- Holds a pair of angular contact bearings in their block, against the thrust of an actuator's screw.
- Datum: the rear face of the bearings' outer ring, rearward positive. The ring is 26 mm outside and open to 22.5 mm on this side, where a seal lies 0.3 mm below its face.
- The block's rear face is at +6, with four M3 threads on a 32 mm circle, 8.5 mm deep. The width of the bearing pair varies a little.
- A spacer of 14.5 mm and then a lock nut of 19 mm turn inside, up to +11, at 3,000 rpm.
- A 25 mm coupling turns from +11 on. A fixed 38 mm bore surrounds everything behind the block.
- Load: 1,500 N rearward from the outer ring.
- 400 pieces a year.

The piece must press on the outer ring alone and never bottom on the block. I make it a flanged ring with a nose 6.5 mm long. The flange then stays 0.5 mm clear of the block, so the screws always clamp the bearings, whatever the pair's exact width.

The nose is 25.9 mm outside, to enter the bearing's seat. The 21 mm bore clears the turning lock nut by 1 mm all round. The flange is 37.6 mm across, for the 38 mm bore around it.

Four M3 screws share 1,500 N at 75 MPa each. As the flange stays clear of the block, it also bears their whole tightening force, which must exceed the load. At 0.4 N m, with medium threadlocker, each screw pulls about 0.4 / (0.2 x 0.003) = 670 N, or 2,670 N in all. This force acts 4.15 mm inside the screw circle, so the 3 mm flange bends: 2,670 x 4.15 / 2π = 1,760 N mm, on a section of 4.9 x 3 mm through a hole, or about 240 MPa. Drawn free-cutting steel yields at about 375 MPa, so it bears that, and it turns quickly. The usual 1.2 N m for M3 would treble the stress on this sum, so the screws must be held to 0.4 N m. Nose and flange seat are cut in one chucking, so they run true; the piece is then blackened.

The part in build123d (millimetres):

```python
"""Bearing retainer.

z = 0 is the flange's front face, at +6.5 from the brief's datum; z points forward, toward the bearings.
"""

import math
from build123d import *

LEAD_IN = 0.5
CLEAR = {2.5: 2.9, 3: 3.4, 4: 4.5, 6: 6.6, 8: 9}
BLOCK_PILOT = 3
BEARING_D = 26
BEARING_BACK = 3
RETAINER_D = 37.6
RETAINER_T = 3
RETAINER_BORE = 21
RETAINER_PCD = 32
RETAINER_M = 3
RETAINER_GAP = 0.5  # under its flange, so that the nose clamps the outer rings at any width of the pair
RETAINER_NOSE_D, RETAINER_NOSE = BEARING_D - 0.1, BLOCK_PILOT + BEARING_BACK + RETAINER_GAP


def on_circle(pcd, count=4, first=45):
    return [(pcd / 2 * math.cos(a := math.radians(first + 360 * k / count)), pcd / 2 * math.sin(a)) for k in range(count)]


def disc(d, z0, z1, mode=Mode.ADD, at=((0, 0),)):
    with Locations(*[(x, y, (z0 + z1) / 2) for x, y in at]):
        Cylinder(d / 2, abs(z1 - z0), mode=mode)


def bore(d, z0, z1, at=((0, 0),)):
    disc(d, z0, z1, Mode.SUBTRACT, at)


def rims(builder, *circles):
    """The round edges of these (diameter, z)."""
    return [e for e in builder.edges().filter_by(GeomType.CIRCLE) if any(abs(2 * e.radius - d) < 0.005 and abs(e.arc_center.Z - z) < 0.005 and abs(e.normal().Z) > 0.99 for d, z in circles)]


with BuildPart() as retainer:
    disc(RETAINER_D, -RETAINER_T, 0)
    disc(RETAINER_NOSE_D, 0, RETAINER_NOSE)  # bears on the outer ring
    bore(RETAINER_BORE, -RETAINER_T, RETAINER_NOSE)
    chamfer(rims(retainer, (RETAINER_NOSE_D, RETAINER_NOSE)), LEAD_IN)
    bore(CLEAR[RETAINER_M], -RETAINER_T, 0, on_circle(RETAINER_PCD))

result = retainer.part
```
